- Holds the pick-up platform of a small warehouse model out to the left of a post. The workpiece, 0.2 kg at most, stands directly on this part.
- Datum: centre of the workpiece's underside; x right, y rear, z up.
- Post: its left face is at x 35, with an upright slot for M5 nuts at y -25.
- An acetal plate with a 38 mm pocket lies on top. Its rear screws, M3 at (±12, 26), end in this part; its front ones, M3 at (±12, -26), pass through into a sensor holder below.
- A light sensor looks up at the workpiece through a 14 mm lens on the centre line, 4 mm below the datum.
- Crash load: a gripper presses down with 81 N, as far left as x -34 and as far back as y 33.
- Made 150 times a year.

The load sits up to 58 mm behind the post's slot, so it tries to turn the bracket on the post as well as bend it. One screw would act as a pivot; two, 17 mm apart, share 81 x 58 = 4700 N mm as 276 N each.

I cut the part from 3 mm S355 and bend it once, at 6 mm inner radius. A floor 40 wide and 66 deep carries the workpiece, and an arm 29 mm wide leads from it to a 43 mm tab on the post. At the bend the arm sees up to 81 x 66 / 43.5 mm³ = 123 MPa in bending and about 50 MPa in torsion, far below yield.

The floor has a 14 mm window for the sensor, two tapped M3 holes at the rear, and two 3.4 mm clearance holes at the front. Powder coating follows.

The part in build123d (millimetres):

```python
"""Platform bracket. The platform's floor, with an arm to the left post."""

from build123d import *

CLEAR = {3: 3.4, 4: 4.5, 5: 5.5}
CELL = 20
SLOT_PITCH = 25
RACK_X = -67.5
RACK_Y = SLOT_PITCH
POST_SPAN = 235
POST_X = (RACK_X - POST_SPAN / 2, RACK_X + POST_SPAN / 2)
SHELF_Y = RACK_Y - CELL / 2
THICK = 3
STIFF_R = 6
BAY_Y = 35
PLATFORM = (-230, SHELF_Y + BAY_Y, 199)
PLATFORM_SCREW_X = 12
PLATFORM_SCREW_Y = 26
HOLDER_W = 40
HOLDER_FRONT = -34
HOLDER_REAR = 32
HOLDER_ARM, HOLDER_TAB_H, HOLDER_BOLTS = -5, 43, (-18, -35)
EYE_WINDOW = 14
UP = (0, 0, 1)
RIGHT = (1, 0, 0)
REAR = (0, 1, 0)
HANGING = (Align.CENTER, Align.CENTER, Align.MAX)
CUT = Mode.SUBTRACT


def facing(point, way, along=None):
    """A place whose z points that way."""
    return Location(Plane(origin=point, z_dir=way, x_dir=along or (REAR if way[0] else RIGHT)))


def brick(x0, x1, y0, y1, z0, z1, mode=Mode.ADD):
    with Locations(((x0 + x1) / 2, (y0 + y1) / 2, (z0 + z1) / 2)):
        Box(abs(x1 - x0), abs(y1 - y0), abs(z1 - z0), mode=mode)


def holes(d, depth, face, *points):
    """Holes from these points, on a face that looks that way."""
    with Locations(*(facing(p, face) for p in points)):
        Cylinder(d / 2, depth, align=HANGING, mode=CUT)


def folded(path, t, r):
    """The section of a sheet that lies left of a path of square left turns, bent at inner radius r."""
    points = [Vector(p) for p in path]
    left = [Vector(a.Y - b.Y, b.X - a.X).normalized() for a, b in zip(points, points[1:])]
    inner = [p + (a + b) * t for p, a, b in zip(points, [Vector(), *left], [*left, Vector()])]
    with BuildSketch() as section:
        Polygon(*points, *reversed(inner), align=None)
        for corners, radius in ((points, r + t), (inner, r)):
            fillet([v for v in section.vertices() if any((Vector(v) - p).length < 0.01 for p in corners[1:-1])], radius)
    return section.sketch


def bent(plane, path, t, r, start, end):
    """A folded sheet, from start to end along the plane's normal."""
    extrude(plane.offset(start) * folded(path, t, r), end - start, dir=plane.z_dir)


def round_off(part, axis, radius, pick):
    """Rounds the edges along an axis whose middles pick accepts."""
    fillet([e for e in part.edges().filter_by(axis) if pick(e.center())], radius)


def near(a, b):
    return abs(a - b) < 0.01


NOTCH_SCREWS, PLATFORM_SCREWS = ([(s * PLATFORM_SCREW_X, t * PLATFORM_SCREW_Y) for s in (-1, 1)] for t in (-1, 1))
HOLDER_TAB_X = POST_X[0] - CELL / 2 - PLATFORM[0]

with BuildPart() as bracket:
    brick(-HOLDER_W / 2, HOLDER_W / 2, HOLDER_FRONT, HOLDER_REAR, -THICK, 0)
    round_off(bracket, Axis.Z, 2, lambda p: near(p.Y, HOLDER_REAR))
    bent(Plane.XZ, [(HOLDER_TAB_X, -HOLDER_TAB_H), (HOLDER_TAB_X, 0), (HOLDER_W / 2, 0)], THICK, STIFF_R, -HOLDER_ARM, -HOLDER_FRONT)
    round_off(bracket, Axis.Z, 3, lambda p: near(p.X, HOLDER_W / 2) and near(p.Y, HOLDER_ARM))
    round_off(bracket, Axis.X, 2, lambda p: near(p.Z, -HOLDER_TAB_H))
    holes(CLEAR[5], THICK, RIGHT, *((HOLDER_TAB_X, RACK_Y - PLATFORM[1], z) for z in HOLDER_BOLTS))
    holes(CLEAR[3], THICK, UP, *((x, y, 0) for x, y in NOTCH_SCREWS))
    holes(3, THICK, UP, *((x, y, 0) for x, y in PLATFORM_SCREWS))
    holes(EYE_WINDOW, THICK, UP, (0, 0, 0))

result = bracket.part
```
